Two people carry a 40 kg training platform by four of these, 800 of which are needed a year. Each stands on the flat vertical end face of the deck. With the datum midway between its two fixing points, these lie at x = ±50 mm on a level line, and each is a 4.5 mm hole through which an M4 screw comes from behind and stands 8 mm out of the face. A flush screw head, 13.4 mm across, has its centre 11.4 mm from one of the holes, and the part must not sit on it. The load is 200 N upward at the grip, square to the line out from the deck. It is held by bare hands, indoors, and gets knocked against door frames.

A bent rod does the whole job in one piece. I use 8 mm stainless 304, which needs no coating that knocks could chip.

The neighbouring screw head leaves 11.4 − 6.7 = 4.7 mm from the hole's centre, so the foot can be at most 9.4 mm across; 8 mm fits. The grip's centre line stands 46 mm out, which gives fingers 42 mm of depth and 92 mm between the legs. Both bends have the same 12 mm radius.

Each foot is tapped M4, 10 mm deep, for the 8 mm of screw. The load puts 100 × 46 = 4600 N·mm on each foot. The drilled section has a modulus of 47 mm³, so the stress is 98 MPa. The foot levers on its edge, 4 mm from the screw, which adds 1150 N of pull, within an M4 screw's preload.

The part in build123d (millimetres):

```python
"""Handle. Its feet stand on z = 0, midway about the origin; z, here called UP, points out from the deck's end face, and y is upward on the deck."""

from functools import cache
from build123d import *

UP = (0, 0, 1)
CUT = Mode.SUBTRACT
PITCH = {2: 0.4, 2.5: 0.45, 3: 0.5, 4: 0.7, 5: 0.8, 6: 1, 8: 1, 10: 1, 12: 0.75, 19: 1}
HANDLE_D = 8
HANDLE_SPAN = 100
HANDLE_OUT = 46
HANDLE_R = 12


def disc(d, at=(0, 0)):
    return Face(Wire.make_circle(d / 2, Plane((*at, 0))))


def holes(points, way, d, depth, kind="drill", head=None, sink=None):
    """Holes from points along way. kind: drill, ream, tap (blind, its core hole runs three pitches on) or "tap through". head: a counterbore's diameter and depth; sink: a countersink's diameter."""
    profile = [(0, 0)]
    if head:
        profile += [(head[0], 0), (head[0], head[1]), (d, head[1])]
    else:
        profile += [(sink, 0), (d, (sink - d) / 2)] if sink else [(d, 0)]
    profile += [(d, depth)]
    if kind == "tap":
        profile += [(d - PITCH[d], depth), (d - PITCH[d], depth + 3 * PITCH[d])]
    profile += [(0, profile[-1][1])]
    tool = Solid.revolve(Face(Wire.make_polygon([(w / 2, 0, z) for w, z in profile])), 360, Axis.Z)
    add([tool.moved(Location(Plane(p, z_dir=way))) for p in points], mode=CUT)


@cache
def make_handle():
    half = HANDLE_SPAN / 2
    with BuildPart() as part:
        with BuildLine(Plane.XZ) as path:
            FilletPolyline((-half, 0), (-half, HANDLE_OUT), (half, HANDLE_OUT), (half, 0), radius=HANDLE_R)
        sweep(disc(HANDLE_D, (-half, 0)), path.line)
        holes([(-half, 0, 0), (half, 0, 0)], UP, 4, 10, "tap")
    return part.part


result = make_handle()
```
